Compressed air for cleaning tools, 12.1 bar in use and 17.2 bar at most, crosses a duct crawler's roof through this piece, which links the supply hose to a tool coupling. A split clamp, 14 mm long with a 13.7 mm bore, holds it and must keep it from sliding when the hose is pulled or a tool is pushed on; 50 mm ahead of the clamp's middle is the rear face of the coupling, with a 1/4-18 NPT female thread 12 mm deep, and behind the clamp comes the hose's quarter-inch ISO 6150-B socket. The axis lies 14.4 mm above the roof, wash water and knocks are usual, and 120 are needed a year.

One piece has no joints to leak between hose and coupling, so I turn the whole line from 303 bar. Stainless steel stands the wash water and the wear of the hose's socket on the plug.

The clamp lies in a neck 13.7 mm across and 14.2 mm long, between a shoulder and a 2.5 mm collar, both 16 mm across. They take pull and push, so the grip needn't.

In front, a male NPT thread enters the coupling by 10 mm. Behind the collar the bar is turned to the ISO 6150-B plug, 23.6 mm long.

The plug's necks are 7.9 mm across, and they limit the bore. At 5.5 mm the wall there is 1.2 mm, and 17.2 bar stresses it to 1.72 × 5.5 / (2 × 1.2) = 4 MPa. The piece is 93 mm long, some 17 bore diameters, so it is drilled from both ends.

The model, in CadQuery:

```python
"""Air tube. z = 0 is its threaded front end. The clamp lies in its neck, between a shoulder and a collar that take pull and push."""

import cadquery as cq

LEAD = 0.5  # lead-in of bores and shaft ends
CLAMP_Y = (-35.7, 108)
CLAMP_T = 14
TUBE_D = 13.7
TUBE_BORE = 5.5
NPT_L = 10
TUBE_BODY_D, TUBE_NOSE_L, COLLAR_L, NECK_L = 16, 15, 2.5, CLAMP_T + 0.2
PLUG_L, PLUG_D, PLUG_NECK_D = 23.6, 11.8, 7.9  # ISO 6150-B quarter-inch plug
COUPLING_Y = 3
COUPLING_L = 55
TUBE_Y = COUPLING_Y + COUPLING_L - NPT_L
NECK_Z = CLAMP_Y[1] - NECK_L / 2 - TUBE_Y
TUBE_L = NECK_Z + NECK_L + COLLAR_L


def turned(corners):
    """A body of revolution about z, from its (diameter, z) corners."""
    return cq.Workplane("XZ").polyline([(d / 2, z) for d, z in corners]).close().revolve(360, (0, 0, 0), (0, 1, 0))


def plug_profile():
    """(diameter, z) of the ISO 6150-B plug on the air tube, from the collar to the tip."""
    tip = TUBE_L + PLUG_L
    return [(PLUG_D, tip - PLUG_L), (PLUG_D, tip - 15), (PLUG_NECK_D, tip - 13), (PLUG_NECK_D, tip - 10.4), (PLUG_D - 0.8, tip - 8.9),
            (PLUG_D - 0.8, tip - 6.9), (PLUG_NECK_D, tip - 5.4), (PLUG_NECK_D, tip - LEAD), (PLUG_NECK_D - 2 * LEAD, tip)]


# The pipe thread is cut on its 1:16 taper and drawn straight
tube = turned([(TUBE_BORE, 0), (TUBE_D - 2, 0), (TUBE_D, 1), (TUBE_D, TUBE_NOSE_L), (TUBE_BODY_D, TUBE_NOSE_L + 1), (TUBE_BODY_D, NECK_Z),
               (TUBE_D, NECK_Z), (TUBE_D, NECK_Z + NECK_L), (TUBE_BODY_D, NECK_Z + NECK_L), (TUBE_BODY_D, TUBE_L), *plug_profile(), (TUBE_BORE, plug_profile()[-1][1])])

result = tube
```
